A gripper's air cylinder bolts to the underside of its housing, and the piston rod must run true between two guides there. This part lines the two up.

- Cylinder mouth: 82 mm bore, 3 mm deep down to a circlip.
- Housing recess: 82 mm bore, 3.5 mm deep, facing the mouth.
- The 25 mm rod passes through the centre and must not touch.
- Two guides slide into the housing from this side. Their feet lie 13.5 to 24 mm from the rod's axis and end 3.6 mm above the joint, and they must not drop out.
- The cylinder's four bolts must close the joint fully.
- No load beyond locating; warm, with some oil.
- 150 a year.

One plain ring can do both jobs, so it is turned from 6061-T6 bar and parted off.

Its outside is 81.96 mm, a sliding fit in both 82 mm bores. It is 6.3 mm thick against 6.5 mm of room, so the cylinder and housing meet face to face and the ring never carries the bolts' force. Resting on the circlip, it stands 3.3 mm into the housing. That leaves the guides 0.3 mm to move and no way out.

The bore is 28 mm, which clears the rod by 1.5 mm all round and still leaves metal under the guides' feet. Chamfers of 0.5 mm lead it into both recesses.

CAD program (FreeCAD, mm):

```python
"""Centring ring. Centres the cylinder under the housing, and shuts the guides in.

Origin: on the face that rests on the circlip, 3 mm below the joint; z toward the housing.
"""

import FreeCAD as App
import Part
from FreeCAD import Vector

RUNNING = 0.04  # off the outside diameter, so that the ring slides into both bores
LEAD_IN = 0.5
BARREL_L = 78.5
CAP_D = 82
CAP_TOP = 73
CLIP_T = 2.5
RECESS_H = 3.5
RING_BORE, RING_FLOAT = 28, 0.2
RING_Z = CAP_TOP + CLIP_T
RING_T = BARREL_L + RECESS_H - RING_FLOAT - RING_Z

ring = Part.makeCylinder((CAP_D - RUNNING) / 2, RING_T)
ring = ring.cut(Part.makeCylinder(RING_BORE / 2, RING_T + 2, Vector(0, 0, -1)))
ring = ring.makeChamfer(LEAD_IN, [e for e in ring.Edges if isinstance(e.Curve, Part.Circle)])

result = ring
Part.show(result)
```
